Inside a wheeled machine's hull, this part holds a wheel-drive motor off the side frame and lets its chain be tensioned.

Datum: the motor's axis, x toward the driven axle; depths from the frame's inner face (15 mm aluminium).
- It is fixed to that face for good.
- The motor's steel plate, 270 mm wide, spans x = -140 to 100 and lies 73 mm deep. It slides 3 mm toward the axle and 22 mm away.
- Four M12 bolts clamp the plate, at x = -70 and 30, y = ±115. They can be reached from the motor's side only.
- A jack screw on the plate pushes on this part's edge at x = -135, y = 0, 67 mm deep.
- The motor goes in with its 156 mm sprocket on.
- The chain, 39 mm wide, runs 24 mm deep and leaves toward +x.
- Peak load: 17.5 kN of chain pull and 1,280 N m.
- Bilge damp. 120 a year.

The part has to bridge 73 mm with a flat sliding face and leave the chain a way out. A channel does both: its web takes the plate, its two legs are welded to the frame, and the chain leaves by the open end. It is 8 mm aluminium, laser-cut and folded, so it welds to the frame.

The web is 320 mm wide and stays flat to ±140, beyond the plate's ±135. Its opening is 160 mm high and 185 long, 25 more than it is high. The sprocket therefore passes with 2 mm to spare at both ends of the slide. The four 17 mm holes take clinch nuts, as no spanner reaches behind.

Each leg carries half the pull and its share of the torque: 17.5 / 2 + 1.28 / 0.312 = 12.9 kN. At the weld that is at most 12.9 kN x 73 mm over 8 x 235² / 6, or 13 MPa.

CAD program (FreeCAD, mm):

```python
"""Motor bracket. A channel whose legs are welded to the frame; the chain leaves by its open end.
The solid's z = 0 is the web's face under the motor's plate, 73 deep in the brief's terms; z runs from there toward the frame."""

import FreeCAD as App
import Part
from FreeCAD import Vector

CLINCH_HOLE = {5: 6.4, 6: 8.7, 10: 14, 12: 17}


def grid(xs, ys):
    return [(x, y) for x in xs for y in ys]


def both(half, middle=0):
    return (middle - half, middle + half)


MOTOR_FACE = -105
MOTOR_PILOT = 160
BRACKET_T, BRACKET_X, BRACKET_W = 8, (-135, 100), 320  # x runs down the chain from the motor
MOTOR_PLATE_T = 12
SLIDE_BOLTS = grid((-70, 30), both(115))
SLACK, TAKE_UP = 3, 22  # the motor's travel toward the axle and away from it: 3 % of its chain
BRACKET_Z = MOTOR_FACE + MOTOR_PLATE_T
SIDE_T = 5
RAIL_T = 15


def slot(x, y, length, width, depth):
    """A slot along x, centred on (x, y), from z = 0 up."""
    r = width / 2
    x0, x1 = both(length / 2 - r, x)
    a, b = Vector(x0, y - r, 0), Vector(x1, y - r, 0)
    c, d = Vector(x1, y + r, 0), Vector(x0, y + r, 0)
    outline = Part.Wire([
        Part.LineSegment(a, b).toShape(),
        Part.Arc(b, Vector(x1 + r, y, 0), c).toShape(),
        Part.LineSegment(c, d).toShape(),
        Part.Arc(d, Vector(x0 - r, y, 0), a).toShape(),
    ])
    return Part.Face(outline).extrude(Vector(0, 0, depth))


def rounded_block(half, z, height, r):
    """A block as long as the bracket, with its two lower long edges rounded."""
    x0, x1 = BRACKET_X
    block = Part.makeBox(x1 - x0, 2 * half, height, Vector(x0, -half, z))
    edges = [e for e in block.Edges if e.BoundBox.XLength > 1 and e.CenterOfMass.z < z + 1]
    return block.makeFillet(r, edges)


half, high = BRACKET_W / 2, -SIDE_T - RAIL_T - BRACKET_Z
bend = 1.5 * BRACKET_T  # inside radius

bracket = rounded_block(half, 0, high, bend + BRACKET_T)
bracket = bracket.cut(rounded_block(half - BRACKET_T, BRACKET_T, high, bend))
bracket = bracket.cut(slot((SLACK - TAKE_UP) / 2, 0, MOTOR_PILOT + SLACK + TAKE_UP, MOTOR_PILOT, BRACKET_T))
for x, y in SLIDE_BOLTS:
    bracket = bracket.cut(Part.makeCylinder(CLINCH_HOLE[12] / 2, BRACKET_T, Vector(x, y, 0)))

result = bracket.removeSplitter()
Part.show(result)
```
